An optical encoder's glass disc, 33 mm across and 1 mm thick with a 10.1 mm bore, needs a mount on the tail of a servo motor's shaft. The tail is 5.99 mm in diameter and 7 mm long; from its shoulder the disc's underside must lie at 5.5 mm, a circuit board begins at 8.5 mm, and a lamp holder stands beside the disc's mount from 10.2 mm radius outward. The disc is centred under a microscope before it is fitted, and once the board is in place the mount must still turn on the shaft, to be set to the winding and locked from the side at 3000 rpm duty; 3,000 a year.

Phasing comes after the board is fitted, so the hub must turn freely and then lock without pushing the disc out of place. Two M3 set screws, 90 degrees apart and 2.6 mm from the shoulder, do this from the side. Until they are tightened, the 6 mm bore turns on the tail with 0.01 mm of play.

They need thread, so the lower part is a flange of 16 mm: 5 mm of wall round the 6 mm bore, just the length of an M3 x 5 screw, which ends flush. The flange stays 2.2 mm clear of the lamp holder. Its top at 5.5 mm is the disc's seat. Above it a 10 mm spigot leaves the disc 0.1 mm of play, which is the room for centring its tracks before the bond cures. The hub ends at 7 mm, 1.5 mm under the board.

I turn it from 6061, with seat and bore in one chucking, so that the disc runs square to the shaft.

CAD program (OpenSCAD, mm):

```openscad
// Disc hub. It turns freely on the shaft's tail until its two set screws, reached from the side, lock it in phase.
//
// Stations are distances along the axis from the motor's face; z = 0 is the shaft's shoulder, at station 64.

$fn = 96;
eps = 0.01;

TAIL_D = 6;  // the hub's bore; the tail itself is 5.99
DISC_HUB_AT = 64;
DISC_HUB_D = 10;
DISC_HUB_L = 7;
DISC_FLANGE_D = 16;
DISC_HUB_BREAK = 0.3;
SET_SCREW_AT = 66.6;
SET_SCREW_D = 3;
SET_SCREW_ANGLES = [0, 90];
DISC_AT = 69.5;

// The half section between the bore, with its lead-ins, and the turned outside.
module half_section() {
    bore_r = TAIL_D / 2;
    hub_r = DISC_HUB_D / 2;
    flange_r = DISC_FLANGE_D / 2;
    flange_l = DISC_AT - DISC_HUB_AT;
    b = DISC_HUB_BREAK;

    polygon([
        [bore_r + b, 0],
        [flange_r - b, 0],
        [flange_r, b],
        [flange_r, flange_l],
        [hub_r, flange_l],
        [hub_r, DISC_HUB_L - b],
        [hub_r - b, DISC_HUB_L],
        [bore_r + b, DISC_HUB_L],
        [bore_r, DISC_HUB_L - b],
        [bore_r, b]
    ]);
}

module set_screw_hole() {
    translate([1.5, 0, SET_SCREW_AT - DISC_HUB_AT])
        rotate([0, 90, 0])
            cylinder(d = SET_SCREW_D, h = DISC_FLANGE_D / 2 - 1.5 + eps);
}

difference() {
    rotate_extrude() half_section();
    for (a = SET_SCREW_ANGLES)
        rotate([0, 0, a]) set_screw_hole();
}
```
